A crank lifts the head of a bench drilling and milling machine through a worm, this gear and a rack. Take the gear's axis as datum.

- Worm: steel, single start, right-handed, module 1.5, pitch diameter 18 mm. Its axis crosses the gear's at 90°, 24 mm above it.
- Rack: steel, straight, 12 mm wide, module 1.5, its pitch line 15 mm to one side. Its teeth can be cut at a slant.
- Pin: fixed, 11.95 mm in diameter, greased through its middle.
- Pocket: 36 mm in diameter, with 14.4 mm between its end faces.

The gear carries the weight of head and column, about 500 N, at hand speed. A clamp takes the drilling load. Yearly need: 2,000.

The centre distance settles the size: 2 x 24 - 18 = 30 mm pitch diameter, or 20 teeth of module 1.5. The tips reach 33 mm, which clears the 36 mm pocket.

The worm's lead angle is atan(1.5/18) = 4.76°. With the axes at 90°, the gear's teeth must slant by the same angle, right-handed, and the rack's with them. I keep the face straight. A hollow, throated face would touch the worm better, but the same teeth have to run on a flat rack.

The gear is 14 mm wide, which leaves 0.4 mm of end play and covers the rack. At 500 N a tooth sees about 500 / (12 x 1.5 x 0.32) = 87 MPa.

Phosphor bronze runs well against the steel worm, rack and pin, so no bush is needed. The blank is turned from 35 mm bar, its bore reamed to 12 mm, and the teeth are hobbed with 0.15 mm backlash.

CAD program (FreeCAD, mm):

```python
"""Lift gear."""

from math import acos, cos, degrees, pi, radians, sin, tan
import FreeCAD as App
import Part
from FreeCAD import Vector

MODULE = 1.5
BACKLASH = 0.15
GEAR_TEETH = 20
GEAR_W = 14
WORM_D = 18
BORE_D = 12
EDGE = 0.5


def tooth_points(module, teeth, backlash, angle=20):
    """Points along an involute outline, four to a flank, with a tooth on +x."""
    pitch = module * teeth / 2
    base, root, tip = pitch * cos(radians(angle)), pitch - 1.25 * module, pitch + module
    involute = lambda r: tan(a := acos(min(base / r, 1))) - a
    half = lambda r: (pi * module / 2 - backlash) / 2 / pitch + involute(pitch) - involute(r)
    low = max(base, root + 0.2)
    flank = [(r, half(r)) for r in (root, low, (low + tip) / 2, tip)]
    return [Vector(r * cos(t), r * sin(t), 0) for k in range(teeth) for side in (-1, 1) for r, a in flank[::-side] for t in [2 * pi * k / teeth + side * a]]


def gear(z0, z1, module, teeth, backlash, twist):
    """A helical gear from z0 to z1, with its teeth on +x at mid-width."""
    p = tooth_points(module, teeth, backlash)
    outline = []
    for k in range(0, len(p), 8):
        crest = (p[k + 3] + p[k + 4]).normalize() * p[k + 3].Length
        outline += [
            Part.makeLine(p[k], p[k + 1]),
            Part.Arc(p[k + 1], p[k + 2], p[k + 3]).toShape(),
            Part.Arc(p[k + 3], crest, p[k + 4]).toShape(),
            Part.Arc(p[k + 4], p[k + 5], p[k + 6]).toShape(),
            Part.makeLine(p[k + 6], p[k + 7]),
            Part.makeLine(p[k + 7], p[(k + 8) % len(p)]),
        ]

    # Sweep straight up, with a helix to turn the outline
    height = z1 - z0
    spine = Part.Wire([Part.makeLine(Vector(0, 0, 0), Vector(0, 0, height))])
    helix = Part.makeHelix(360 / twist * height, height, 1)
    sweep = Part.BRepOffsetAPI.MakePipeShell(spine)
    sweep.setAuxiliarySpine(helix, True, 0)
    sweep.add(Part.Wire(outline))
    sweep.build()
    sweep.makeSolid()
    return sweep.shape().rotated(Vector(0, 0, 0), Vector(0, 0, 1), -twist / 2).translated(Vector(0, 0, z0))


# The bore, chamfered at both mouths
bore = Part.Face(Part.makePolygon([
    Vector(0, 0, -GEAR_W / 2),
    Vector(BORE_D / 2 + EDGE, 0, -GEAR_W / 2),
    Vector(BORE_D / 2, 0, -GEAR_W / 2 + EDGE),
    Vector(BORE_D / 2, 0, GEAR_W / 2 - EDGE),
    Vector(BORE_D / 2 + EDGE, 0, GEAR_W / 2),
    Vector(0, 0, GEAR_W / 2),
    Vector(0, 0, -GEAR_W / 2),
])).revolve(Vector(0, 0, 0), Vector(0, 0, 1), 360)

wheel = gear(
    -GEAR_W / 2, GEAR_W / 2, MODULE, GEAR_TEETH, BACKLASH, twist=degrees(2 * GEAR_W / WORM_D / GEAR_TEETH)
).cut(bore)

result = wheel
Part.show(result)
```
